This conductor takes 121 A, continuously, from a rectifier's circuit board to one pin of its output plug. Taking the first of four plated slots as zero and the board's top face as the base, the slots (7.6 x 3.4 mm, through a 2 mm board) lie at 0, 9.3, 18.6 and 27.9 mm, and the pin's axis at 47.75 mm, 9.5 mm up and square to the row; the pin ends in a 9 mm shoulder, 1.5 mm short of the slots' centre line, and a tail 7.2 mm in diameter and 3.8 mm long. On the way it passes the other pole's pin, whose end stands 6.2 mm in front of it, in fan-blown air at up to 60 °C.

The pin's shoulder stands in line with the slots' edge, so a flat bar on edge joins them without a bend. I stamp it from 3.04 mm copper, which leaves 0.18 mm a side in the slots.

The bar is 16 mm high: 121 / (16 x 3.04) = 2.5 A/mm². With even shares from the legs, only the last 20 mm to the pin carry all of it, and the bar loses about 0.17 W at 70 °C. Four legs, each 4.6 mm wide, share the current at 2.2 A/mm² if it divides evenly, and reach 1.5 mm through the board for soldering. The bar itself stays 1.5 mm above the board.

The pin's hole is 7.16 mm, so the tail goes in with 0.04 mm of press and holds the bar in place until it is soldered. The bar is centred on the pin's height, which leaves 4.4 mm of copper above and below the hole. Corners are rounded to 0.8 mm, and tin plating helps the solder wet both ends.

The part in CadQuery (millimetres):

```python
"""Minus bar."""

import cadquery as cq

BOARD_T = 2.0
LEAD_OUT = 1.5
LEAD_L = BOARD_T + LEAD_OUT
PLUG_H = 19
POWER_PIN = 7.2
POWER_PITCH = 23.5
POWER_PRESS = 0.04
BAR_T = 3.04
OUTPUT_BAR_W = 16
BAR_LEG = 4.6
BAR_CORNER = 0.8
OUTPUT_LEGS = [-36 + 9.3 * k for k in range(4)]  # from the plug's middle
MINUS_BAR = dict(
    start=OUTPUT_LEGS[0] - BAR_LEG / 2,
    end=POWER_PITCH / 2 + OUTPUT_BAR_W / 2,
    wide=OUTPUT_BAR_W,
    lift=(PLUG_H - OUTPUT_BAR_W) / 2,
    legs=OUTPUT_LEGS,
    pin=POWER_PITCH / 2,
)


def bar(start, end, wide, lift, legs, pin):
    """A flat bar on edge, lift above the board, with legs that are soldered through it."""
    leads = (
        cq.Workplane("XY")
        .pushPoints([(x, (lift - LEAD_L) / 2) for x in legs])
        .rect(BAR_LEG, LEAD_L + lift)
        .extrude(BAR_T)
    )
    return (
        cq.Workplane("XY")
        .moveTo(start, lift)
        .rect(end - start, wide, centered=False)
        .extrude(BAR_T)
        .union(leads)
        .edges("|Z")
        .fillet(BAR_CORNER)
        .faces(">Z")
        .workplane(origin=(pin, lift + wide / 2, 0))
        .hole(POWER_PIN - POWER_PRESS)
    )


result = bar(**MINUS_BAR)
```
